Barn doors have diagonal braces, and the front of this cabinet bed imitates them: one across the upper outer corner of each of its two bays, 2,000 a year. A bay is 630 mm wide and 561 mm high, and its infill panel lies 10 mm behind the frame's face. At night the front is lowered face down onto padded rests level with the frame's face. One rest crosses the corner 134 to 152 mm from the bay's outer edge, so nothing may stand proud there. The brace has no load to carry. It should look like a board fitted to the frame on both sides of the corner, in a room where humidity changes.

The brace is for looks, so it must fit the corner neatly and stay out of the way. It is 9 mm thick in a 10 mm recess, which keeps it 1 mm off the padded rest.

It meets each side of the frame from 250 to 350 mm from the corner. Its outer edge is straight. The inner edge is an arc hollowed by 15 mm, which leaves 68 mm of width at the middle. The tips end in 18 mm flats; a sharp point would break off in handling.

I rout it from thin acacia board with the grain along its length of nearly 500 mm, so that the slender ends are not cut across the grain. Its flat back gives a broad glue face on the infill, with no screws to show. The front edges are eased.

The model, in OpenSCAD:

```openscad
// Brace. The origin is the corner of the frame that it spans; its inner edge is hollowed.

$fn = 96;

EASE = 1.5;
RECESS = 10;
BRACE_NEAR = 250;
BRACE_FAR = 350;
BRACE_TIP = 18;
BRACE_HOLLOW = 15;
BRACE_T = RECESS - 1;

eps = 0.01;
SPARE = 5; // extra length at the tips, which the hollow trims off

C = cos(45);

function turned(x, y) = [(x - y) * C, (x + y) * C];

tip = turned(BRACE_FAR, BRACE_TIP);
far = turned(BRACE_FAR, 0);
near = turned(BRACE_NEAR, 0);

// radius of the arc through both tips and the bottom of the hollow
hollow_r = (pow(tip[0], 2) + pow(BRACE_HOLLOW, 2)) / (2 * BRACE_HOLLOW);

module outline() {
    end = turned(BRACE_FAR, BRACE_TIP + SPARE);
    polygon([
        end,
        far,
        near,
        [-near[0], near[1]],
        [-far[0], far[1]],
        [-end[0], end[1]]
    ]);
}

module blank() {
    hull() {
        linear_extrude(BRACE_T - EASE) outline();
        linear_extrude(BRACE_T) offset(delta = -EASE) outline();
    }
}

// widens at the top to chamfer the hollowed edge
module hollow() {
    translate([0, tip[1] - BRACE_HOLLOW + hollow_r, 0])
        rotate_extrude($fn = 1440)
            polygon([
                [0, -eps],
                [hollow_r, -eps],
                [hollow_r, BRACE_T - EASE],
                [hollow_r + EASE + eps, BRACE_T + eps],
                [0, BRACE_T + eps]
            ]);
}

module brace() {
    difference() {
        blank();
        hollow();
    }
}

brace();
```
